Eight times a year we need the bolt that locks a parked climbing machine to its cradle. Measured from the axis of the locking cone, the bolt slides in a 12.1 mm bore that opens into the cone's 25 mm socket. An air cylinder's rod drives it, with an M6 thread 12 mm deep in its end; that end stands 39 mm from the axis when locked, and draws back 10 mm. The cone is 23 mm thick, with a groove 13.4 mm wide and a 14 mm neck. One bolt alone should hold 1.1 kN along the cone, in dusty air.

The bolt has to reach into the groove without touching the neck. I let it end 8 mm from the axis, 1 mm short of the neck's surface, which makes the body 39 - 8 = 31 mm long. It then overlaps the cone's shoulder by 3.5 mm. Drawn back 10 mm, its tip lies 5.5 mm outside the socket's bore, so the cone is free.

At 12 mm diameter it runs in the bore with 0.1 mm of play. The 1.1 kN acts at most 4.5 mm beyond the bore's edge and bends it with under 30 MPa, so plain C45 is ample.

It is a simple turned part. An M6 stud, 8 mm long, is cut in one piece with it, behind a 4.6 mm relief that lets the flat shoulder seat hard on the rod. The tip has a 0.5 mm chamfer, and zinc keeps rust off.

The part in FreeCAD (millimetres):

```python
"""Latch bolt. Its shoulder on the rod's end is z = 0, 39 from the cone's axis when locked; the tip points to -z, toward the cone."""

import FreeCAD as App
import Part
from FreeCAD import Vector

LATCH_D = 12
LATCH_L = 31
LATCH_RELIEF = (4.6, 2)


def profile(*corners):
    """The half section (radius, z) of a turned piece."""
    points = [Vector(x, 0, z) for x, z in corners]
    return Part.Face(Part.makePolygon(points + points[:1]))


r, neck, relief = LATCH_D / 2, LATCH_RELIEF[0] / 2, LATCH_RELIEF[1]
bolt = profile(
    (0, -LATCH_L), (r - 0.5, -LATCH_L), (r, 0.5 - LATCH_L), (r, 0), (neck, 0), (neck, relief), (3, relief), (3, 9.2), (2.2, 10),
    (0, 10)
).revolve(Vector(0, 0, 0), Vector(0, 0, 1), 360)

result = bolt
Part.show(result)
```
